During assembly a crane lifts a 1,200 kg alternator and brings it to its engine. This part is the point where the hook takes hold.

- It is welded to the top of the alternator's barrel, a steel tube 620 mm outside with a 10 mm wall.
- Along the barrel's top, a flange ring and a stay are 322 mm apart. A screw head close to the ring leaves 298 mm of that free, up to the stay.
- Design pull: 11.8 kN, upright or leaning up to 45° along the barrel's axis.
- A hook up to 40 mm thick must pass through.
- It stays on the machine for later service, outdoors under a roof.
- 400 a year.

The pull leans along the barrel, so the plate stands in that direction and takes it edgewise. That also gives it a straight foot: along the top of a tube a 16 mm plate sits within 0.1 mm, while the same foot set crosswise would gap by 8 mm at its ends.

The foot is 140 mm long and the plate narrows upward to 100 mm height, with large round corners at the top. At 45° the hook pulls through the hole's centre, 52 mm above the weld, with 8.3 kN sideways. That is 430 N m, or 8 N/mm² in bending, and the upright share adds 4.

The hole is 45 mm, for the 40 mm hook. It leaves 25.5 mm of metal above it, and 11,800 / (2 x 25.5 x 16) = 14 N/mm² in shear.

Mild steel plate, laser-cut, welds well to the barrel.

CAD program (CadQuery, mm):

```python
"""Lifting eye."""

import cadquery as cq

EYE_T = 16

result = (
    cq.Workplane("XZ")
    .polyline([(-70, 0), (70, 0), (40, 100), (-40, 100)])
    .close()
    .extrude(EYE_T / 2, both=True)
    .edges("|Y and >Z")
    .fillet(35)
    .faces("<Y")
    .workplane(origin=(0, 0, 52))
    .hole(45)
)
```
